- Ties a drone's liquid tank to one of its four legs.
- The leg is a straight round tube, 18 mm in diameter. Datum: its axis, at the bracket's middle.
- The tank has a threaded M5 boss, 8.5 mm deep, with a flat 22 mm face. The face is parallel to the leg and 11 mm from its axis. The boss's own axis passes 17 mm beside the leg's.
- The boss is plastic round a brass nut and shouldn't be pried sideways.
- Load: liquid, battery, tank and pump weigh about 235 N. In a 3 g landing each bracket takes 176 N, mostly along the leg.
- Its height on the leg is set at assembly, to meet the boss.
- Spray chemicals. 2,400 a year.

The bracket must slide to find the boss, then hold 176 N along the leg. One M5 screw does both jobs: it draws two ears together round the leg and runs on into the boss.

The profile is the same all along, so it is extruded 6061-T6, sawn to 18 mm, bored, drilled 5.5 mm and slit. An extruded bore can be some 0.2 mm out, which could keep it off the leg, so it is extruded at 17.6 mm and bored to 18.1 mm before slitting. The ring is 22 mm outside with an 18.1 mm bore, so its flat side lands on the boss's face.

The ears are 4 mm each, with a 1.5 mm slit. Taking up the 0.1 mm of play closes the slit by only π x 0.1 = 0.3 mm, so the bore grips well before the ears meet. The ears and slit are 9.5 mm thick together, and a 16 mm screw reaches 6.5 mm into the boss. The grip along the leg depends on the screw's torque and should be tested.

CAD program (CadQuery, mm):

```python
"""Tank bracket."""

import math

import cadquery as cq

CLEAR = {3: 3.4, 4: 4.5, 5: 5.5, 6: 6.4}
LEG_SEAT = 18.1
BRACKET_D = 22
BRACKET_L = 18
BRACKET_EAR = 4
BRACKET_GAP = 1.5
BRACKET_REACH = 23
BRACKET_SCREW = 17

left = -BRACKET_D / 2
right = left + 2 * BRACKET_EAR + BRACKET_GAP

# Round clamp body with the ears running down from its left side
bracket = (
    cq.Workplane("XY")
    .moveTo(left, 0)
    .lineTo(left, -BRACKET_REACH)
    .lineTo(right, -BRACKET_REACH)
    .lineTo(right, -math.sqrt((BRACKET_D / 2) ** 2 - right**2))
    .threePointArc((BRACKET_D / 2, 0), (left, 0))
    .close()
    .extrude(BRACKET_L / 2, both=True)
    .edges("|Z")
    .filter(lambda e: e.Center().y < -BRACKET_D / 4)
    .fillet(1)
)

seat = cq.Workplane("XY").circle(LEG_SEAT / 2).extrude(BRACKET_L, both=True)
gap = (
    cq.Workplane("XY")
    .box(BRACKET_GAP, BRACKET_REACH, BRACKET_L, centered=(False, False, True))
    .translate((BRACKET_EAR - BRACKET_D / 2, -BRACKET_REACH, 0))
)
screw = (
    cq.Workplane("YZ")
    .center(-BRACKET_SCREW, 0)
    .circle(CLEAR[5] / 2)
    .extrude(BRACKET_D, both=True)
)

result = bracket.cut(seat).cut(gap).cut(screw)
```
